When the crew slides the tail boom into the aircraft, the elevator's electrical connection should make itself. The mating socket is already fixed in the pod, in line with the boom. Your part holds the plug in the boom's front end.

The boom is a carbon tube with a 40.8 mm bore and a square-cut end. The plug's body is 24 × 12 mm with 2 mm corners and is 10 mm long. It must sit on the tube's axis with its front face level with the tube's end and its long side horizontal. The lead leaves it towards the rear.

Apart from the plug's own nose, nothing may stand out past the tube's end or outside its bore. Allow 50 N when the plug mates or parts. 30 a year.

This is a round disc with a rectangular hole. I sinter it in PA12, because the hole's tight corners then come with the part and need at most a few strokes of a file.

The disc is 40.65 mm across, which leaves 0.075 mm all round for glue in the 40.8 mm bore. It is 9 mm long, so the 10 mm plug is held over nearly all its body and its rear stays free for the lead. The glued area is about 1,080 mm², and 50 N loads it with only 0.05 MPa.

The hole is 24.2 × 12.2 mm, 0.1 mm larger than the plug on each side, and the plug is glued in. About 7 mm of nylon is left outside its corners.

Sintering holds these sizes only to about ±0.3 mm, which is more than the play in either fit. So I try each disc dry in the boom and on the plug, and sand its rim or file the hole where it binds, before any glue goes on. A small disc with a wide hole could leave the plug nearly 0.5 mm off the tube's axis, so where a fit is loose I pack it evenly all round with strips of tape and fill the rest with thickened epoxy.

The front edge has a 0.5 mm chamfer.

CAD program (CadQuery, mm):

```python
"""Boom bung."""

import cadquery as cq

PLUG = (24, 12)
BOOM_D = 42
BOOM_WALL = 0.6


def plug_hole(play=0.1):
    return (
        cq.Workplane("XY")
        .workplane(offset=-10)
        .rect(PLUG[0] + 2 * play, PLUG[1] + 2 * play)
        .extrude(11)
        .edges("|Z")
        .fillet(2)
    )


BOOM_FIT = BOOM_D - 2 * BOOM_WALL - 0.15

bung = (
    cq.Workplane("XY")
    .circle(BOOM_FIT / 2)
    .extrude(-9)
    .faces(">Z")
    .edges()
    .chamfer(0.5)
    .cut(plug_hole())
)

result = bung
```
